- Right side wall of a clear instrument case with a water tank inside. Visitors look through it.
- Datum: lower front corner; y to the back, z up.
- Front and back walls, of acrylic and 268 high, meet its inner face; the case is 310 deep over them. A base lies below and a lid on top.
- Drain valve at (112, 92): it hangs on a disc of 84 that lies against the inner face, with four M4 screws on a 46 × 46 square. Its panel nut, 22 across flats and 4 high, stands out from the disc toward this wall. The lever outside takes 1 N m.
- Relay pack, 70 g, on the inner face at (220, 65), with two M3 threads 40 apart along y.
- Spilt water must run out near the front, at base level.
- Quantity: three a year.

Visitors need to see in and the neighbouring walls have to be cemented on, so this is 6 mm acrylic sheet, 310 × 268, routed with all its holes in one go.

The valve's nut measures 25.4 over its corners. A window of 36 leaves 5 mm round it, and the nut's 4 mm disappear in the wall's thickness. Four 4.5 mm holes take the disc's screws. They stand 32.5 mm from the valve's axis, so 1 N m at the lever puts only 1000 / (4 × 32.5) = 8 N on each.

Two 3.4 mm holes, 40 apart, carry the relay pack from outside.

The drain for spilt water is a 4 mm hole at (22, 3). Its lower edge is 1 mm above the base, so hardly any water stays behind.

The part in CadQuery (millimetres):

```python
"""Case right, drawn flat: x runs to the back from the middle of the lower edge, y is up, and z = 0 is the inner face.

The constants in _Y and _Z count from the front and the underside of the base, 110 before and 5 below the wall's lower front corner.
"""

import cadquery as cq

BASE_T = 5
CASE_Y, CASE_D, CASE_H, WALL = 110, 310, 268, 6
CASE_MID = CASE_Y + CASE_D / 2
WEEP_Y, WEEP_Z, WEEP_D = 132, 8, 4  # spilt water runs out through the side walls
VALVE_Y = 222
VALVE_Z = 97
VALVE_WINDOW = 36
DISC_SCREWS = [(x, y) for x in (-23, 23) for y in (-23, 23)]
PACK_Y = 330
PACK_Z = 70
PACK_SCREWS = [(-20, 0), (20, 0)]
CLEAR = {3: 3.4, 4: 4.5, 5: 5.5, 6: 6.6}
FROM_FRONT = (True, False, False)


def make_case_left():
    return (
        cq.Workplane("XY")
        .box(CASE_D, CASE_H, WALL, centered=FROM_FRONT)
        .faces(">Z")
        .workplane(origin=(WEEP_Y - CASE_MID, WEEP_Z - BASE_T, 0))
        .hole(WEEP_D)
    )


wall = (
    make_case_left()
    .faces(">Z")
    .workplane(origin=(VALVE_Y - CASE_MID, VALVE_Z - BASE_T, 0))
    .hole(VALVE_WINDOW)
    .pushPoints(DISC_SCREWS)
    .hole(CLEAR[4])
    .faces(">Z")
    .workplane(origin=(PACK_Y - CASE_MID, PACK_Z - BASE_T, 0))
    .pushPoints(PACK_SCREWS)
    .hole(CLEAR[3])
)

result = wall
```
